When a prosthetic hand bends at the wrist, a gap opens behind the palm. This cap closes it and also keeps a sliding lock ring from coming off.

Take the bending axis's centre as datum, x toward the hand, y along the axis.
- Seat: two towers end at x = 13.7, with M2 threads at (y, z) = (12, 4.6) and (−12, −4.6).
- Lock ring: radius 17 to 21.6, its front face also at x = 13.7 when locked. Two light springs hold it against the cap with a few newtons.
- Collar around the cap: bore radius 20.6.
- Rocker between the towers: 17 mm wide in y, with a neck 16 mm in diameter along x. It tilts 30° each way in the x-z plane; unlocked, play at its stops lets it go up to 1.4° further.
- The palm's flat rear plate passes 25.5 mm from the axis at every tilt.

Expect sweat, splashes and dust. Yearly need: 300.

The palm's plate stays 25.5 mm from the axis as it tilts, so a sphere about that axis closes the gap evenly. I give it a radius of 24.8 mm, which leaves 0.7 mm.

The sphere stands on a disc of 20.3 mm radius, 2 mm thick. This clears the collar by 0.3 mm and overlaps the lock ring by 3.3 mm, which stops the ring against its springs.

A slot 17.6 mm wide lets the rocker through. Its ends flare at 30° and reach z = ±19.4 mm at the top of the disc, which leaves a rim. The neck clears the cap by 0.3 mm even at 31.4°, the furthest that the rocker's own stop lets it go. This is why the disc is thin: the higher the rim, the further out the tilted neck passes it. With the same rim on a disc 3.6 mm thick, only 0.15 mm would remain at 30°, and the neck would strike some 0.35° later, before the rocker meets its stop. The slot cuts right across the sphere, so the disc's rim, 0.9 mm at its thinnest, ties the two halves together. Both are screwed down, and the load is only a few newtons.

The screw heads sit in bores with 2 mm of material beneath them. Sphere, flared slot and sunk screws come out in one piece when printed in black PA12 powder, and no paint is needed.

The part in CadQuery (millimetres):

```python
"""Wrist dome. Closes the gap that the palm opens as it tilts, and keeps the lock ring on.

The origin lies 17 mm from the bending axis, toward the hand: x here is the brief's x less 17.
"""

import math

import cadquery as cq

HINGE_X = -17.0
LOCK_RING_X = (-9.7, -3.3)
ROCKER_W = 17.0
DOME_SCREWS = [(12, 4.6), (-12, -4.6)]
DOME_R = 24.8


def dome_point(x):
    """The point of the dome's profile at that x, as (x, radius)."""
    return (x, math.sqrt(DOME_R**2 - (x - HINGE_X) ** 2))


# The disc ends at top: any higher, and the tilted neck would come too near its rim
base, top, half = LOCK_RING_X[1], LOCK_RING_X[1] + 2, ROCKER_W / 2 + 0.3

# Disc and dome, revolved about X
cap = (
    cq.Workplane("XZ")
    .moveTo(base, 0)
    .lineTo(base, 20.3)
    .lineTo(top, 20.3)
    .lineTo(*dome_point(top))
    .threePointArc(dome_point(HINGE_X + 24), (HINGE_X + DOME_R, 0))
    .close()
    .revolve(360, (0, 0), (1, 0))
)

# Flared slot for the neck, with rounded ends
slot = (
    cq.Workplane("XZ", origin=(HINGE_X, 0, 0))
    .polyline([(0, -10.3), (26, -25.3), (26, 25.3), (0, 10.3)])
    .close()
    .extrude(half, both=True)
    .intersect(
        cq.Workplane("YZ", origin=(base, 0, 0))
        .slot2D(38.8, 2 * half + 0.2, 90)
        .extrude(10 - base)
    )
)
cap = cap.cut(slot)
cap = cap.cut(
    cq.Workplane("YZ", origin=(base, 0, 0)).rect(2 * half, 24).extrude(-base)
)

# Screw holes, with room for the heads
cap = cap.cut(
    cq.Workplane("YZ", origin=(base, 0, 0))
    .pushPoints(DOME_SCREWS)
    .circle(2.3 / 2)
    .extrude(3)
)
cap = cap.cut(
    cq.Workplane("YZ", origin=(base + 2, 0, 0))
    .pushPoints(DOME_SCREWS)
    .circle(4.2 / 2)
    .extrude(9)
)

result = cap
```
